In front of a sampling needle a small sprung flap swings 50 degrees aside when a gripper finger pushes it with about 1 N, and this part carries its hinge. With x to the right, y rearward and z up, the flap turns on an upright 2 mm pin, with a 2.1 mm knurl near its upper end, at (3, 38.5), its knuckle and spring fill z = 71.6 to 86.4, and it needs a flat face at y = 35 on both sides of the pin, from x = -1.7 to 7.7 for its stop tails and to x = 9.5 for the spring's leg. The only support is a steel plate whose front face lies at y = 35 from x = 30 rightward, with an M3 thread at x = 36, z = 78 and a 3.2 mm hole at x = 44, z = 78; a cover's wall passes in front at y = 30, solvent vapour is present, and 4,000 are built each year.

The hinge stands 27 mm beyond the plate's edge, so the part is a bar with a fork at its end. Moulded in glass-filled PBT it is stiff, stands the vapour, and gets ears, peg and pin holes in one shot; an upper and a lower slide form the holes. The bar is 2 mm thick and 9 mm high and lies 3 mm behind the cover's wall. A push of 1 N, 33 mm from the screw, bends it with only 9 MPa at the screw's hole. One screw holds it, and a 3 mm peg in the second hole stops it turning. The fork's ears leave 15.5 mm for knuckle and spring, and both have 2 mm holes: the pin's knurl presses into the upper one, and the lower one steadies its plain end. Between the ears the plate runs from x = -2 to 10.5, so both tails and the spring's leg find their face.

CAD program (CadQuery, mm):

```python
"""Flap bracket. A bar on the steel plate's front face, with a fork for the flap's pin."""

import cadquery as cq

DRAFT = 1
LEAST_DRAFT = 0.6
CLEAR_M3 = 3.4
THICK = 2
TOWER_FRONT = 35
FLAP_SCREW = (36, 78)
GUARD_PEG = 8
FLAP_HINGE = (3, 38.5)
FLAP_FORK = ((68, 71.5), (87, 90))
FLAP_PIN = 2

(x, y), (sx, sz), face = FLAP_HINGE, FLAP_SCREW, TOWER_FRONT - 2
low, top = FLAP_FORK[0][0], FLAP_FORK[1][1]

back = cq.Workplane("XZ", origin=(0, TOWER_FRONT, 0))
front = cq.Workplane("ZX", origin=(0, TOWER_FRONT, 0))
hinge = cq.Workplane("XY", origin=(x, y, low))

# The fork's ears, rounded about the pin
ears = cq.Workplane("XY")
for z0, z1 in FLAP_FORK:
    ears = ears.union(
        front.moveTo((z0 + z1) / 2, x)
        .rect(z1 - z0, 2 * 2.8)
        .extrude(y + 2.8 - TOWER_FRONT, taper=LEAST_DRAFT)
    )
outline = (
    hinge.circle(5.7 / 2)
    .extrude(top - low)
    .union(
        hinge.moveTo(-4, TOWER_FRONT - y)
        .rect(8, y - TOWER_FRONT, centered=False)
        .extrude(top - low)
    )
)
ears = ears.intersect(outline)

# The bar, with the guard's peg
foot = (
    back.moveTo(x - 5, low)
    .rect(12.5, top - low, centered=False)
    .extrude(TOWER_FRONT - face)
)
bar = (
    back.moveTo(x, sz - 4.5)
    .rect(sx + GUARD_PEG + 4 - x, 9, centered=False)
    .extrude(TOWER_FRONT - face)
)
peg = front.moveTo(sz, sx + GUARD_PEG).circle(3 / 2).extrude(THICK, taper=DRAFT)

screw_hole = back.moveTo(sx, sz).circle(CLEAR_M3 / 2).extrude(TOWER_FRONT - face)
flap_pin_hole = hinge.circle(FLAP_PIN / 2).extrude(top - low)

result = foot.union(bar).union(ears).union(peg).cut(screw_hole).cut(flap_pin_hole)
```
